What draws an air grinder against its mount? That is this piece. The grinder's nose, threaded M35 × 1, comes through a 5 mm web with an Ø35.5 hole and stands 7 mm above it.

Datum: the web's upper face, on which the piece bears. Round it is a recess, Ø47 and 5 mm deep. Spanner flats on the spindle begin 7.5 mm above the datum and must stay free. The chuck in the middle is up to Ø20 and turns at 20,000 rpm.

The piece is tightened to 20 N m, which makes about 3.2 kN of pull. The recess leaves no room for a spanner round the outside, so it must be turned from the front. Knocks at the cutter try to tilt the grinder with 6.3 N m. Chips fall on it. Five are needed a year.

With no room round the rim, the drive has to be in the front face: four Ø3 holes, 4 deep, on radius 20.2, for a pin spanner. They lie in the ring between thread and rim, with 1.2 mm of metal inside and 1.3 outside, less at the rim's chamfer.

The cap is Ø46, which leaves 0.5 mm round it in the recess. It is 7 high, level with the nose's end, and ends 0.5 mm below the spindle's flats.

About 6 mm of thread carries the pull. Its shear is about 3,200 / (π × 35 × 6 × 0.5) = 10 MPa, so aluminium 6061-T6 is strong enough. On the web the cap presses with about 5 MPa.

It is turned and threaded, drilled for the spanner and black anodised.

The model, in FreeCAD:

```python
"""Nose cap."""

import FreeCAD as App
import Part
from FreeCAD import Vector
from math import cos, radians, sin, tan

NUT_THREAD = 35
CAP_D = 46
CAP_H, SPANNER_D, SPANNER_DEPTH, CAP_PIN_R = 7, 3, 4, 20.2
CAP_OUT = [(0, 0.3), (CAP_H, 0.7)]  # z of each rim and its chamfer


def polar(r, angle):
    return r * cos(radians(angle)), r * sin(radians(angle))


def circle_of(r, start=0, count=4):
    return [polar(r, start + k * 360 / count) for k in range(count)]


def on_top(points, z):
    return [Vector(x, y, z) for x, y in points]


def hole(d, depth, top):
    """A drilled hole with its drill point, going down from top."""
    bottom = top - Vector(0, 0, depth)
    tip = d / 2 / tan(radians(70))
    bore = Part.makeCylinder(d / 2, depth, bottom)
    return bore.fuse(Part.makeCone(0, d / 2, tip, bottom - Vector(0, 0, tip)))


cap = Part.makeCylinder(CAP_D / 2, CAP_H)
for z, edge in CAP_OUT:
    rim = [e for e in cap.Edges if abs(e.CenterOfMass.z - z) < 1e-3]
    cap = cap.makeChamfer(edge, rim)
cap = cap.cut(Part.makeCylinder(NUT_THREAD / 2, CAP_H))
for top in on_top(circle_of(CAP_PIN_R), CAP_H):
    cap = cap.cut(hole(SPANNER_D, SPANNER_DEPTH, top))

result = cap.removeSplitter()
Part.show(result)
```
